- Joins a robot's wrist to the gear that tilts it, and is the journal on which the wrist turns.
- Datum: the seat in the wrist housing, z outward.
- Housing: 45 mm bore, 1 mm deep; four M3 threads at 17 mm radius (70°, 110°, 250°, 290°); two 3 mm dowel holes at 90° and 270°.
- Main bearing: 45 × 58 × 7 mm, from z 3.5. Its inner ring turns under load.
- Gear cup: 23 mm boss seating at z 6.5, six M4 on a 17 mm circle. The cup is 35.6 mm across and starts 2 mm above that seat.
- Gear's input shaft: ends in a 4 × 9 × 4 mm bearing, from z 2.5.
- Torque: 15 N m at the peak.
- Yearly need: 600.

Three fits must run true to each other: the main journal, the gear's seat and the small bearing's seat. They are turned in one chucking. C45 suits a journal with only 2.25 mm of wall round the gear cup.

The journal is 0.015 mm oversize, as the load runs round the inner ring. A 49 mm collar sets the bearing at z 3.5. The open end is bored 40.5 mm, which leaves 2.4 mm round the cup for it to flex.

The floor is 7.5 mm thick. The cup passes only 1 mm above it, so the four M3 heads are sunk 3.3 mm. A 1 mm recess centres the gear's boss.

Two pressed dowels carry the torque, as four M3 screws might slip: 15 / (2 × 0.017) = 441 N each, or 62 MPa in shear.

The part in FreeCAD (millimetres):

```python
"""Pitch hub."""

import math
import FreeCAD as App
import Part
from FreeCAD import Vector

PILOT_PLAY, DOWEL_GRIP = 0.04, 0.02  # on the diameter
CLEARANCE = {2: 2.4, 2.5: 2.9, 3: 3.4, 4: 4.5, 5: 5.5, 6: 6.6, 8: 9, 10: 11}
COUNTERBORE = {3: (6, 3.3), 4: (7.5, 4.2), 5: (9.5, 5.4), 6: (11, 6.5)}
BEARINGS = {  # bore, outside, width
    "684": (4, 9, 4), "686": (6, 13, 5), "696": (6, 15, 5), "6805": (25, 37, 7), "6806": (30, 42, 7), "6809": (45, 58, 7),
    "6812": (60, 78, 10), "6900": (10, 22, 6), "6901": (12, 24, 6), "3001": (12, 28, 12), "71914": (70, 100, 16),
}
TIGHT_OUTSIDE = {"71914": 0.03, "6806": 0.02, "3001": 0.015, "6901": 0.012, "686": 0.006, "684": 0.006}
TIGHT_INSIDE = {"6812": 0.02, "6809": 0.015, "6805": 0.012, "6900": 0.006, "696": 0.004}
JOURNAL_PLAY = 0.01


def circle_of(diameter, count, start=0):
    """Points of a bolt circle."""
    return [polar(diameter / 2, start + 360 * k / count) for k in range(count)]


def seat_d(bearing):
    return BEARINGS[bearing][1] - TIGHT_OUTSIDE.get(bearing, 0)


def journal_d(bearing):
    return BEARINGS[bearing][0] + TIGHT_INSIDE.get(bearing, -JOURNAL_PLAY)


def polar(radius, angle):
    return (radius * math.cos(math.radians(angle)), radius * math.sin(math.radians(angle)))


WAVE = {
    25: dict(ring=85, teeth=63, ring_at=24, ring_h=10, ring_holes=circle_of(75, 12, 15), ring_screw=4,
             boss=40, boss_h=6, boss_bore=20, boss_holes=circle_of(30, 8), boss_screw=6, hub=26, hub_h=9, shaft=8, set_screw=4),
    20: dict(ring=70, teeth=50, ring_at=21.5, ring_h=7.5, ring_holes=circle_of(62, 12, 15), ring_screw=3,
             boss=32, boss_h=5, boss_bore=16, boss_holes=circle_of(24, 8), boss_screw=5, hub=21, hub_h=8, shaft=9, set_screw=4),
    14: dict(ring=50, teeth=36, ring_at=17.5, ring_h=6, ring_holes=circle_of(44, 6), ring_screw=3,
             boss=23, boss_h=3.5, boss_bore=11, boss_holes=circle_of(17, 6), boss_screw=4, hub=14, hub_h=7, shaft=6, set_screw=3),
}
HUB_RECESS = 1
WRIST_Y = 17
WRIST_HUB_Y = 16
WRIST_HUB_FLOOR = 7.5
WRIST_HUB_BORE = 40.5
WRIST_HUB_COLLAR_D = 49
WRIST_BEARING_Y = 19.5
WRIST_HUB_HOLES, WRIST_HUB_DOWELS, WRIST_HUB_DOWEL = [polar(17, a) for a in (70, 110, 250, 290)], circle_of(34, 2, 90), (3, 12)


def spread(shape, points, z=0):
    return [shape.translated(Vector(x, y, z)) for x, y in points]


def outline(points):
    """Corners (r, z) of a turned section; a third number chamfers its corner."""
    corners = []
    for k, point in enumerate(points):
        if len(point) == 2:
            corners.append(point)
            continue
        for r, z, *_ in (points[k - 1], points[(k + 1) % len(points)]):
            step = point[2] / math.hypot(r - point[0], z - point[1])
            corners.append((point[0] + (r - point[0]) * step, point[1] + (z - point[1]) * step))
    return corners


def turned(points):
    """A section revolved about z."""
    corners = [Vector(r, 0, z) for r, z in outline(points)]
    section = Part.Face(Part.makePolygon(corners + corners[:1]))
    return section.revolve(Vector(0, 0, 0), Vector(0, 0, 1), 360)


def drilled(diameter, depth, counterbore=None):
    """A hole from z = 0 down, with a counterbore (diameter, depth)."""
    r, step = diameter / 2, []
    if counterbore:
        step, r = [(r, -counterbore[1]), (counterbore[0] / 2, -counterbore[1])], counterbore[0] / 2
    return turned([(0, -depth), (diameter / 2, -depth), *step, (r, 0), (0, 0)])


def pilot(diameter):
    """The radius of a spigot that slides into a bore of that diameter."""
    return (diameter - PILOT_PLAY) / 2


WRIST_HUB_END = WRIST_BEARING_Y + BEARINGS["6809"][2] + 2 - WRIST_HUB_Y


def wrist_hub_section(centre):
    spigot, journal, collar, inside = pilot(BEARINGS["6809"][0]), journal_d("6809") / 2, WRIST_HUB_COLLAR_D / 2, WRIST_HUB_BORE / 2
    collar_z = (WRIST_Y + 0.5 - WRIST_HUB_Y, WRIST_BEARING_Y - WRIST_HUB_Y)
    return [
        (spigot, 0, 0.3), (spigot, collar_z[0]), (collar, collar_z[0]), (collar, collar_z[1]), (journal, collar_z[1]),
        (journal, WRIST_HUB_END, 0.5), (inside, WRIST_HUB_END, 0.3), (inside, WRIST_HUB_FLOOR), *centre,
    ]


def pitch_hub_section():
    face, boss, seat, (_, outside, width) = WRIST_HUB_FLOOR - HUB_RECESS, WAVE[14]["boss"] / 2, seat_d("684") / 2, BEARINGS["684"]
    return wrist_hub_section([(boss, WRIST_HUB_FLOOR, 0.3), (boss, face), (seat, face, 0.3), (seat, face - width), (outside / 2 - 1, face - width), (outside / 2 - 1, 0)])


def wrist_hub(section):
    hole = drilled(CLEARANCE[3], WRIST_HUB_FLOOR, counterbore=COUNTERBORE[3])
    return turned(section).cut(spread(hole, WRIST_HUB_HOLES, WRIST_HUB_FLOOR))


part = wrist_hub(pitch_hub_section())
boss_hole = drilled(4, WRIST_HUB_FLOOR - HUB_RECESS)
part = part.cut(spread(boss_hole, WAVE[14]["boss_holes"], WRIST_HUB_FLOOR - HUB_RECESS))
dowel_hole = drilled(WRIST_HUB_DOWEL[0] - DOWEL_GRIP, WRIST_HUB_FLOOR)
part = part.cut(spread(dowel_hole, WRIST_HUB_DOWELS, WRIST_HUB_FLOOR))

result = part
Part.show(result)
```
